This housing holds the inner bearing of a track's drive shaft on a 6 mm steel web with an 80.3 mm hole; the web's inboard face is the datum. The bearing is a 6207, 72 x 17 mm, lying 1 to 18 mm inboard. It must be free to float 1 mm further, and the housing must settle in line with a second bearing that sits in another frame. Radial load reaches 6.2 kN. During assembly a 30 mm anvil has to reach the shaft's end from inboard, so that pressing forces bypass the bearing. Afterwards a stock 47 x 4 mm end cover keeps mud out. The web has four M6 threads on a 97 mm circle, and a seat tube passes 31 mm inboard. Yearly quantity: 80.

Bolting a turned housing to the finished web keeps the bearing seat free of weld distortion. I use 6061-T6: the bearing presses on it with only 6,200 / (72 x 17) = 5.1 MPa.

The 80 mm spigot has 0.15 mm of play a side in the web, so the housing can line itself up before its four screws are tightened. The spigot is 5 mm long, and if the flange slips it bears 6,200 / (80 x 5) = 15.5 MPa. The flange is 110 x 8 mm.

The seat is bored to 72.02 mm and ends 19 mm inboard, which gives the bearing its 1 mm of float. A 64 mm relief keeps the floor off the inner ring.

A 40 mm port lets the anvil through. Behind it lies the 47 mm seat, 4 mm deep against a 1 mm shoulder, so the cover ends flush. In all the housing reaches 25 mm inboard, 6 mm short of the seat tube.

The part in CadQuery (millimetres):

```python
"""Bearing cup."""

import math
import cadquery as cq

WEB_T = 6
CUP_D = 84
CUP_L = 25
CUP_SPIGOT_D = 80
CUP_SEAT = 19
CUP_BORE = 72.02
CUP_FLANGE_D, CUP_FLANGE_T, CUP_SCREWS, CUP_PCD = 110, 8, 4, 97
CUP_RELIEF_D, CUP_RELIEF, CUP_PORT_D = 64, 1, 40  # the press's anvil reaches the shaft's end through the port
CUP_COVER_D, CUP_COVER_W = 47, 4  # an H8 seat for the end cover VK 47 x 4, which shuts the port afterwards
CLEAR = {3: 3.4, 4: 4.5, 5: 5.5, 6: 6.6, 8: 9, 10: 11, 12: 13, 16: 16.2, 20: 21}


def sin(degrees):
    return math.sin(math.radians(degrees))


def cos(degrees):
    return math.cos(math.radians(degrees))


def circle_of(count, diameter, start=90):
    return [(diameter / 2 * cos(start + 360 * k / count), diameter / 2 * sin(start + 360 * k / count)) for k in range(count)]


CUP_HOLES = circle_of(CUP_SCREWS, CUP_PCD, 45)


def make_bearing_cup():
    """Bolted to the finished web; its spigot's play lets it settle in line with the outer bearing."""
    mouth, floor = WEB_T - 1, -CUP_SEAT - CUP_RELIEF
    flange = (
        cq.Workplane("XY")
        .circle(CUP_FLANGE_D / 2)
        .extrude(-CUP_FLANGE_T)
        .edges("%CIRCLE")
        .chamfer(0.5)
        .faces(">Z")
        .workplane(origin=(0, 0, 0))
        .pushPoints(CUP_HOLES)
        .hole(CLEAR[6])
    )
    barrel = cq.Workplane("XY").circle(CUP_D / 2).extrude(-CUP_L).faces("<Z").edges().chamfer(2)
    spigot = cq.Workplane("XY").circle(CUP_SPIGOT_D / 2).extrude(mouth).faces(">Z").edges().chamfer(0.5)
    cup = flange.union(barrel).union(spigot)

    # bearing seat, relief and port from the mouth, cover seat from the far end
    cup = cup.faces(">Z").workplane(origin=(0, 0, 0)).hole(CUP_BORE, mouth + CUP_SEAT)
    cup = cup.faces(">Z").workplane(origin=(0, 0, 0)).hole(CUP_RELIEF_D, mouth - floor)
    cup = cup.faces(">Z").workplane(origin=(0, 0, 0)).hole(CUP_PORT_D)
    cup = cup.faces("<Z").workplane(origin=(0, 0, 0)).hole(CUP_COVER_D, CUP_COVER_W)

    cup = cup.faces(">Z").edges(cq.selectors.RadiusNthSelector(0)).chamfer(1)
    return cup.faces("<Z").edges(cq.selectors.RadiusNthSelector(0)).chamfer(0.5)


result = make_bearing_cup()
```
